- Holds the roll bearing in a welding robot's wrist and carries the front seal.
- Datum: the housing's front face, forward positive.
- Bearing: outer ring 80 mm, its front 2 mm below the face in an 80 H7 bore. It must be clamped without play.
- Housing: 96 mm outside, eight M3 threads on an 88 mm circle.
- Turning flange inside: 66 mm across, from 1 mm below the face to 35 mm in front of it.
- Seal: 66 × 74 × 5 mm, its outer end 29 mm in front of the face.
- Worst load: a tilting moment of 120 N m when a drive stops hard.
- Depths of bore and bearing scatter by up to 0.4 mm.
- Spatter and splashes in front, grease behind. 3,000 a year.

The ring must press on the bearing, never on the housing. Its 79.97 mm spigot is therefore 2.6 mm long for a 2 mm depth. A gap of 0.6 mm stays under the flange, more than the 0.4 mm of scatter. Metal alone would leave that gap open: the spigot has 0.03 to 0.06 mm of play in its bore, so splashes could creep in and grease out. Before the ring goes on, the housing's face therefore gets a 2 mm bead of silicone liquid gasket just inside the screws, kept off the bearing; it fills the gap even at its widest, 1 mm. The screws are tightened while it is wet, so that the ring still presses on the bearing alone.

At 120 N m the most loaded of eight M3 sees 4 × 120 / (8 × 0.088) = 680 N, well within its preload. The flange is 97 mm across and 9.4 mm thick, and the heads sink 4 mm into it.

A slim sleeve, 80 mm outside, carries the seal forward. Its 72 mm bore clears the turning flange by 3 mm, and the 74 mm seat at its mouth is 5 mm deep, so the seal ends flush. All of it is round, so I turn it from 6061, which is light, and anodise it.

The model, in CadQuery:

```python
"""J6 bearing ring, for the wrist's roll axis. The housing's front face lies at z = 65, and forward is +z."""

import cadquery as cq

CLEARANCE = 3.4  # M3, ISO 273 medium
COUNTERBORE = 6.5
CLAMP_GAP = 0.6  # under a ring that clamps a bearing, so that its screws press on the bearing alone; the depths scatter by 0.4
LEAD_IN = 0.5

NOSE_D = 96
NOSE_FRONT = 65
FLANGE_R = (NOSE_D + 1) / 2
SPIGOT_R = 79.97 / 2

# At assembly a 2 mm bead of liquid gasket on the housing's face seals the gap under the flange
J6_RING = [
    (36 + LEAD_IN, 63),
    (SPIGOT_R - LEAD_IN, 63),
    (SPIGOT_R, 63 + LEAD_IN),
    (SPIGOT_R, NOSE_FRONT + CLAMP_GAP),
    (FLANGE_R - LEAD_IN, NOSE_FRONT + CLAMP_GAP),
    (FLANGE_R, NOSE_FRONT + CLAMP_GAP + LEAD_IN),
    (FLANGE_R, 75 - LEAD_IN),
    (FLANGE_R - LEAD_IN, 75),
    (40, 75),
    (40, 94 - LEAD_IN),
    (40 - LEAD_IN, 94),
    (37 + LEAD_IN, 94),
    (37, 94 - LEAD_IN),
    (37, 89),
    (36.4, 89),  # the narrow step has a smaller chamfer
    (36, 88.6),
    (36, 63 + LEAD_IN),
]

result = (
    cq.Workplane("XZ")
    .polyline(J6_RING)
    .close()
    .revolve(360, (0, 0, 0), (0, 1, 0))
    # screw holes, from the front of the flange
    .copyWorkplane(cq.Workplane("XY", origin=(0, 0, 75)))
    .polarArray(88 / 2, 22.5, 360, 8)
    .cboreHole(CLEARANCE, COUNTERBORE, 4)
)
```
